This holds the emergency stop button at one end of a tracked carrier, under the deck's edge, and protects it from knocks. Dimensions run from the button's axis and the back of its box.

- Box: 68 x 68, 53 deep, held by two M4 screws at (20, 27) and (-20, -27).
- Button: 40 mm head, its top 92 mm in front of the box's back. A palm must reach it, and people at the side should see where it is.
- Hangs from a steel flat bar, underside 57 mm above the axis, lying 17 to 47 mm in front of the box's back.
- The deck comes down later: a rib 57 mm above the axis, from 57 mm forward. The deck's edge is at 102 mm, and hangs down to 55 mm above the axis; nothing may stand past it.
- A slap of 300 N on the button.
- 200 a year, outdoors.

One folded channel does both jobs: its web carries the box, and its two cheeks guard the button. It is laser-cut from 5 mm S235, thick enough to tap M4 for the box screws, so no nuts are needed behind it.

The cheeks stand 140 mm apart, which leaves 50 mm on each side of the head for a hand. They run forward to 102 mm, so the head lies 10 mm behind their edges and a wall meets steel first. A 50 mm window in each cheek shows the box and the root of the button from the side.

The cheeks' top edges are welded under the bar. Beyond it they slope down by 18 mm, so the deck's rib and edge can come down without touching. The slap makes 300 N x 57 mm = 17 N m at the welds, which is little for two cheeks of this size.

CAD program (FreeCAD, mm):

```python
"""Stop bracket. A channel that is welded under a panel bar: the stop box sits on its web at z = 0, and its cheeks guard the button."""

import FreeCAD as App
import Part
from FreeCAD import Vector

SQUARE = 40
DECK_L = 1250
DECK_Z = 445
DECK_T = 3
RIB_Z = DECK_Z - DECK_T - SQUARE  # underside
BEAM_T = 5
BEAM_BEND = 5
BAR_W = 30
BAR_Y = 555
STOP_Z = 345
STOP_RISE = 39
STOP_RECESS = 10  # of the head, behind the deck's edge and the bracket's cheeks
STOP_BOX_H = 53
STOP_FIXINGS = [(s * 20, s * 27) for s in (-1, 1)]
STOP_Y = DECK_L / 2 - STOP_RECESS - STOP_RISE - STOP_BOX_H  # the box's back
GUARD_GAP, GUARD_H, GUARD_DEPTH = 140, 96, DECK_L / 2 - STOP_Y  # a palm passes between the cheeks
GUARD_DROP, GUARD_CORNER = 18, 12  # the cheeks fall away under the deck's rib and edge
GUARD_WINDOW, GUARD_WINDOW_AT = 50, (55, 3)  # the button is seen from the sides through these


def rounded_block(width, bottom, radius):
    """Block as high as the cheeks are deep, with its two long bottom edges rounded."""
    block = Part.makeBox(width, GUARD_H, GUARD_DEPTH - bottom, Vector(-width / 2, top - GUARD_H, bottom))
    edges = [e for e in block.Edges
             if abs(e.CenterOfMass.z - bottom) < 0.01 and abs(abs(e.CenterOfMass.x) - width / 2) < 0.01]
    return block.makeFillet(radius, edges)


def guard_cheek():
    """Outline of a cheek of the stop bracket, extruded across both: z outward from the stop box's back, y up from the button's axis."""
    nose = [(GUARD_DEPTH, top - GUARD_H), (GUARD_DEPTH, top - GUARD_DROP)]
    outline = [(-2 * BEAM_T, top - GUARD_H), *nose, (BAR_Y + BAR_W / 2 + BEAM_T - STOP_Y, top), (-2 * BEAM_T, top)]
    points = [Vector(-GUARD_GAP, y, z) for z, y in outline]
    cheek = Part.Face(Part.makePolygon(points + points[:1])).extrude(Vector(2 * GUARD_GAP, 0, 0))
    corners = [e for e in cheek.Edges
               if any(e.CenterOfMass.distanceToPoint(Vector(0, y, z)) < 0.01 for z, y in nose)]
    cheek = cheek.makeFillet(GUARD_CORNER, corners)
    z, y = GUARD_WINDOW_AT
    return cheek.cut(Part.makeCylinder(GUARD_WINDOW / 2, 2 * GUARD_GAP, Vector(-GUARD_GAP, y, z), Vector(1, 0, 0)))


top = RIB_Z - STOP_Z
bracket = rounded_block(GUARD_GAP + 2 * BEAM_T, -BEAM_T, BEAM_BEND + BEAM_T)
bracket = bracket.cut(rounded_block(GUARD_GAP, 0, BEAM_BEND))
bracket = bracket.common(guard_cheek())
for x, y in STOP_FIXINGS:
    bracket = bracket.cut(Part.makeCylinder(2, 3 * BEAM_T, Vector(x, y, -2 * BEAM_T)))

result = bracket.removeSplitter()
Part.show(result)
```
